A quadcopter built 500 times a year needs a cover that holds its camera and receiver and takes a 96 N upside-down landing. From the frame plate's top centre (y aft, z up), it bolts down by M2 at (±11.8, -32.4), with nuts on top, and by an M3 button screw onto a 7.4 mm round seat at (0, 20, 22.5). The camera, 14 mm wide with M2 threads in its sides, pivots at y = -23.8, z = 13.6 and must stop at 10° and 45° upward; its case's front lies 2.8 mm ahead of the pivot, and its 11.6 mm lens, centred 2 mm above the pivot, reaches 9 mm ahead. Boards 21 mm square fill the middle up to z = 22, with plugs on all sides, under a 10 x 15 mm receiver, and 65 mm propellers turn about (±45, -35) at z = 11 to 13.

The shape has cheeks and stops that would need side cores in a mould, so at 500 a year I sinter it in PA12. It is printed on its side, so that the layers run along the arch and fin.

It is an arch about 20 mm wide with a 1.6 mm wall, open at the sides. The 21 mm boards stand out through the openings, and the propellers pass about 3 mm from the nose. The cheeks leave 14.1 mm for the camera; its screws close that play and hold the tilt by friction. Lugs behind the lens meet the case at both end angles.

A raised collar surrounds the lens, though the rim stands proud of it below about 36° of tilt. The fin is meant to take the upside-down landing and tapers from 3.8 mm at its root to 2.4 mm at the tip. It is solid and ends in an upright rear edge at y = 15.5, rounded 3 mm at the top. With a window and a tip that overhangs the tail screw, 96 N would act 7 mm behind a section 2.5 mm thick and 4.4 mm deep and make 83 MPa there, and sintered PA12 breaks at about 48 MPa. On the upright fin the load comes down at y = 12.5, above the fin's own root. At z = 40, where the fin is 2.8 mm thick and 11.3 mm deep, it passes 2.7 mm behind the middle of the section and makes 96 / 32 + 259 / 60, about 7 MPa. The rear edge stands 0.8 mm ahead of the round tail seat, and its root fillet ends short of the screw's recess. The fin's strength is to be tested. Above each 2.8 mm ear a straight 6.4 mm room admits a nut driver.

The model, in CadQuery:

```python
"""Canopy."""

import math
import cadquery as cq

M2_CLEAR = 2.2
M3_CLEAR = 3.2
EAR = (11.8, -32.4)
POST_Y = 20
WALL = 1.6
ARCH = [
    (-36.3, -1, 0, 8.6, 5.3, 10.2), (-36.6, 5, 2, 8.6, 5.2, 10.0), (-35.6, 11.5, 14, 8.5, 4.7, 9.6),
    (-32.4, 18.1, 31, 8.5, 3.4, 9.4), (-27.6, 23.5, 49, 8.4, 2.5, 9.3), (-21.2, 26.9, 69, 8.3, 2.0, 9.2),
    (-14, 28.0, 85, 8.0, 1.8, 9.0), (-6.5, 28.0, 91, 7.5, 1.7, 8.6), (1, 27.3, 93, 7.0, 1.7, 8.1),
    (8.5, 26.2, 93, 6.6, 1.8, 7.7), (15.5, 25.3, 91, 6.3, 1.9, 7.4), (22.5, 25.2, 90, 6.0, 2.2, 7.1),
    (30, 25.9, 90, 5.4, 2.8, 6.6),
]
ARCH_DEPTH = 14  # of the flanks, before the open side is cut
SPINE = [
    (-22.5, 27.9, 5.2, 2.8), (-18, 29.1, 4.4, 2.8), (-11, 29.2, 4.0, 2.5), (-3, 28.8, 3.9, 2.5), (5, 27.9, 3.7, 2.4),
    (12, 26.9, 3.5, 2.4), (20, 26.4, 3.2, 2.5), (28, 26.8, 2.2, 2.5), (33.5, 27.2, 1.6, 2.0), (36.2, 27.1, 0.9, 1.2),
]
SIDE_EDGE = [(-26.4, 0, 0), (-26.4, 9, 8), (-21.8, 14.5, 4), (-18.4, 21, 8), (-11.3, 24, 14), (3, 23.5, 60), (20.4, 20.5, 0), (22, 22.8, 2), (30.5, 25, 0)]
TAIL_PLAN = [(8.5, 19.8, 0), (4.2, 24, 6), (1.4, 30.5, 0)]
HOOD_AT, HOOD_TILT = (-29.1, 19.7), 39  # the collar round the lens
HOOD_OPEN, HOOD_WALL, HOOD_CROWN = (13, 22.4), 1.6, 1.8
HOOD_DEPTH, HOOD_EDGE = 5, 0.6
HOOD_FLARE = [(HOOD_CROWN + 0.5, 0, -0.2), (-1, 0.3, 0.2), (-HOOD_DEPTH, 0.9, 2)]  # level, flare across and along
FIN_TAPER = [(28, 3.8), (45.6, 2.4)]  # height and thickness at its root and at its tip
FIN_EDGE, FIN_BLEND, SPINE_BLEND = 0.7, 1.1, 1
FIN = [(-12.5, 27.2, 0), (15.5, 48.7, 3), (15.5, 25.6, 0)]  # upright behind, just ahead of the tail screw's recess
EAR_D, EAR_T, NUT_ROOM = 5.2, 2.8, 6.4  # a 4 mm nut driver, 6 across, comes straight down on each nut
GUSSET_AT, GUSSET_R, GUSSET_H, GUSSET_BLEND = (7.3, -30.9), 3.8, 14, 1
PIVOT = (-23.8, 13.6)  # camera axis: y, height
BAY_W, CHEEK_W, LOBE_D = 14.1, 19, 5.4  # bay for a 14 mm nano camera
STOP_GAP, STOP_ARM, STOP_REACH = 11.2, 3.4, 5.3  # tilt stops on the cheeks, behind the lens
TAIL_SEAT, TAIL_RECESS, TAIL_BOSS = 25.2, 6.2, 7.4
RECEIVER_AT, RECEIVER_SEAT = -3, 24.5  # flat land under the roof
HOLDER_TOP = 22.5
HOLDER_PLAY = 0.4
CAMERA_FRONT = 2.8
TILT_LIMITS = (10, 45)
RECEIVER = (10, 15, 0.8)
SIDES = (1, -1)


def rounded_outline(plane, corners):
    """A closed outline through corners (x, y, radius); radius 0 leaves a corner sharp."""
    marks = []
    for before, (x, y, radius), after in zip([corners[-1], *corners], corners, [*corners[1:], corners[0]]):
        corner = cq.Vector(x, y)
        back, on = ((cq.Vector(*p[:2]) - corner).normalized() for p in (before, after))
        half = back.getAngle(on) / 2
        reach = radius / math.tan(half)
        crown = corner + (back + on).normalized() * (radius * (1 / math.sin(half) - 1))
        marks.append((corner + back * reach, crown, corner + on * reach))
    last = marks[-1][2]
    outline = plane.moveTo(last.x, last.y)
    for start, crown, end in marks:
        outline = outline.lineTo(start.x, start.y)
        if (end - start).Length > 1e-6:
            outline = outline.threePointArc((crown.x, crown.y), (end.x, end.y))
    return outline.close()


def mirrored(corners):
    return [(-x, y, radius) for x, y, radius in reversed(corners)]


def sided(side, angle):
    """A direction on the left side, or its mirror image on the right."""
    return angle if side > 0 else 180 - angle


EAR_HOLES = [(side * EAR[0], EAR[1]) for side in SIDES]


def arch_section(row, inset):
    """A crowned roof between two flanks, inset from the outside of the canopy."""
    y, height, angle, shoulder, drop, flank = row
    inward = cq.Vector(0, math.cos(math.radians(angle)), -math.sin(math.radians(angle)))

    def at(across, depth):
        return cq.Vector(across, y, height) + inward * depth

    shoulder, drop, flank, depth = shoulder - 0.85 * inset, drop + 0.7 * inset, flank - inset, ARCH_DEPTH + inset
    edges = [cq.Edge.makeThreePointArc(at(-shoulder, drop), at(0, inset), at(shoulder, drop))]
    for side in SIDES:
        knee = at(side * flank, drop + 4)
        edges += [
            cq.Edge.makeTangentArc(knee, inward * -1, at(side * shoulder, drop)),
            cq.Edge.makeLine(knee, at(side * flank, depth)),
        ]
    return cq.Wire.assembleEdges([*edges, cq.Edge.makeLine(at(flank, depth), at(-flank, depth))])


def spine_section(y, top, half, depth):
    """A low crown on two sloping sides."""
    edge, crown = 0.86 * half, 0.13 * half
    left, right = cq.Vector(-edge, y, top - crown), cq.Vector(edge, y, top - crown)
    feet = [cq.Vector(side * half * 1.08, y, top - depth) for side in SIDES]
    return cq.Wire.assembleEdges([
        cq.Edge.makeThreePointArc(left, cq.Vector(0, y, top), right),
        cq.Edge.makeLine(right, feet[0]),
        cq.Edge.makeLine(*feet),
        cq.Edge.makeLine(feet[1], left),
    ])


def hood_plane(level):
    tilt = math.radians(HOOD_TILT)
    normal = cq.Vector(0, -math.cos(tilt), math.sin(tilt))
    return cq.Plane(cq.Vector(0, *HOOD_AT) + normal * level, (1, 0, 0), normal)


def canopy_hood():
    """The flared collar that guards the lens, with a crowned face."""
    width, length = (size + 2 * HOOD_WALL for size in HOOD_OPEN)
    radius = (HOOD_OPEN[1] ** 2 / 4 + HOOD_CROWN**2) / (2 * HOOD_CROWN)
    sections = [
        cq.Workplane(hood_plane(level)).slot2D(length + 2 * along, width + 2 * across, 90).val()
        for level, across, along in HOOD_FLARE
    ]
    centre = hood_plane(HOOD_CROWN - radius).origin
    crown = cq.Workplane("YZ", origin=(-width, centre.y, centre.z)).circle(radius).extrude(2 * width)
    hood = cq.Workplane(obj=cq.Solid.makeLoft(sections)).intersect(crown)
    return hood.faces("%CYLINDER").edges().fillet(HOOD_EDGE)


def canopy_fin():
    """Solid and without an overhang, so that an upside-down landing presses it onto its root."""
    (low, root), (high, tip) = FIN_TAPER
    heights = [corner[1] for corner in FIN]
    flank = [((root + (tip - root) * (z - low) / (high - low)) / 2, z) for z in (min(heights) - 1, max(heights))]
    taper = (
        cq.Workplane("XZ", origin=(0, high, 0))
        .polyline(flank + [(-x, z) for x, z in reversed(flank)])
        .close()
        .extrude(2 * high)
    )
    fin = rounded_outline(cq.Workplane("YZ", origin=(-root, 0, 0)), FIN).extrude(2 * root).intersect(taper)
    buried = max(heights[0], heights[-1]) + 0.01
    return fin.faces("<X or >X").edges().filter(lambda edge: edge.Center().z > buried).fillet(FIN_EDGE)


def blended(body, feature, radius):
    """A feature grown out of a body, with a fillet at its root."""
    old = cq.Compound.makeCompound(body.edges().vals() + feature.edges().vals())

    def at_root(edge):
        middle = edge.positionAt(0.5)
        return middle.z > 1 and cq.Vertex.makeVertex(*middle.toTuple()).distance(old) > 1e-3

    return body.union(feature).edges().filter(at_root).fillet(radius)


def stop_section():
    """A ridge whose two faces are the front of the camera's case at its lowest and highest tilt."""
    low, high = TILT_LIMITS

    def at(tilt, ahead, above):
        c, s = math.cos(math.radians(tilt)), math.sin(math.radians(tilt))
        return PIVOT[0] - ahead * c + above * s, PIVOT[1] + ahead * s + above * c

    ridge, back = CAMERA_FRONT * math.tan(math.radians(high - low) / 2), math.sqrt(STOP_REACH**2 - STOP_ARM**2)
    places = [(low, CAMERA_FRONT, ridge), (low, CAMERA_FRONT, STOP_ARM), (low, back, STOP_ARM), ((low + high) / 2, STOP_REACH, 0), (high, back, -STOP_ARM), (high, CAMERA_FRONT, -STOP_ARM)]
    return [at(*place) for place in places]


def make_canopy():
    far = 40
    arch = cq.Workplane(obj=cq.Solid.makeLoft([arch_section(row, 0) for row in ARCH]))
    spine = cq.Workplane(obj=cq.Solid.makeLoft([spine_section(*row) for row in SPINE]))
    outside = blended(blended(arch, spine, SPINE_BLEND), canopy_fin(), FIN_BLEND)
    inside = cq.Workplane(obj=cq.Solid.makeLoft([arch_section(row, WALL) for row in ARCH]))

    canopy = outside.intersect(cq.Workplane("XY").box(2 * far, 2 * far, 2 * far, centered=(True, True, False)))
    # gussets that run out of the flanks down to the ears
    for side in SIDES:
        gusset = (
            cq.Workplane(obj=cq.Solid.makeCone(GUSSET_R, 0, GUSSET_H))
            .rotate((0, 0, 0), (0, 0, 1), sided(side, 150))
            .translate((side * GUSSET_AT[0], GUSSET_AT[1], 0))
        )
        canopy = blended(canopy, gusset, GUSSET_BLEND)
    canopy = canopy.cut(
        rounded_outline(
            cq.Workplane("YZ", origin=(-far, 0, 0)),
            [(-far, 0, 0), *SIDE_EDGE, (far, SIDE_EDGE[-1][1], 0), (far, -5, 0), (-far, -5, 0)],
        ).extrude(2 * far)
    )
    canopy = canopy.cut(
        rounded_outline(
            cq.Workplane("XY"),
            [*TAIL_PLAN, *mirrored(TAIL_PLAN), (-far, TAIL_PLAN[0][1], 0), (-far, far, 0), (far, far, 0), (far, TAIL_PLAN[0][1], 0)],
        ).extrude(far)
    )
    canopy = canopy.union(spine)  # its end is the tail's spike
    canopy = canopy.union(canopy_hood())
    # ears for the front bolts
    for side in SIDES:
        canopy = canopy.union(
            cq.Workplane("XY", origin=(side * (EAR[0] - 2), EAR[1] + 1, 0))
            .slot2D(2 * math.hypot(2, 1) + EAR_D, EAR_D, -side * math.degrees(math.atan2(1, 2)))
            .extrude(EAR_T)
        )
    canopy = canopy.cut(
        inside.intersect(cq.Workplane("XY", origin=(0, POST_Y - far, 0)).box(2 * far, 2 * far, 2 * far))
    )
    canopy = canopy.cut(
        cq.Workplane(hood_plane(-HOOD_DEPTH - 1)).slot2D(HOOD_OPEN[1], HOOD_OPEN[0], 90).extrude(2 * HOOD_DEPTH)
    )
    # cheeks that clamp the camera
    for side in SIDES:
        canopy = canopy.union(
            cq.Workplane("YZ", origin=(side * BAY_W / 2, *PIVOT))
            .circle(LOBE_D / 2)
            .extrude(side * (CHEEK_W - BAY_W) / 2)
        )
    canopy = canopy.cut(cq.Workplane("YZ", origin=(-far / 2, *PIVOT)).circle(M2_CLEAR / 2).extrude(far))
    # the camera's case meets these lugs at both ends of its tilt
    for side in SIDES:
        canopy = canopy.union(
            cq.Workplane("YZ", origin=(side * STOP_GAP / 2, 0, 0))
            .polyline(stop_section())
            .close()
            .extrude(side * (CHEEK_W - WALL - STOP_GAP) / 2)
        )
    canopy = canopy.union(
        cq.Workplane("XY", origin=(0, RECEIVER_AT, RECEIVER_SEAT))
        .box(RECEIVER[0] - 3, RECEIVER[1] - 3, WALL + 0.9, centered=(True, True, False))
    )
    holder = cq.Workplane("XY", origin=(0, POST_Y, HOLDER_TOP))
    canopy = canopy.union(holder.circle(TAIL_BOSS / 2).extrude(TAIL_SEAT - HOLDER_TOP - 0.6))
    canopy = canopy.cut(
        cq.Workplane("XY", origin=(0, POST_Y, HOLDER_TOP - 3)).circle(TAIL_BOSS / 2 + HOLDER_PLAY).extrude(3)
    )
    canopy = canopy.cut(cq.Workplane("XY", origin=(0, POST_Y, TAIL_SEAT)).circle(TAIL_RECESS / 2).extrude(10))
    canopy = canopy.cut(cq.Workplane("XY", origin=(0, POST_Y, TAIL_SEAT - 7)).circle(M3_CLEAR / 2).extrude(10))
    canopy = canopy.cut(
        cq.Workplane("XY", origin=(0, 0, EAR_T)).pushPoints(EAR_HOLES).circle(NUT_ROOM / 2).extrude(far)
    )
    return canopy.cut(
        cq.Workplane("XY", origin=(0, 0, -1)).pushPoints(EAR_HOLES).circle(M2_CLEAR / 2).extrude(2 * EAR_T + 2)
    )


result = make_canopy()
```
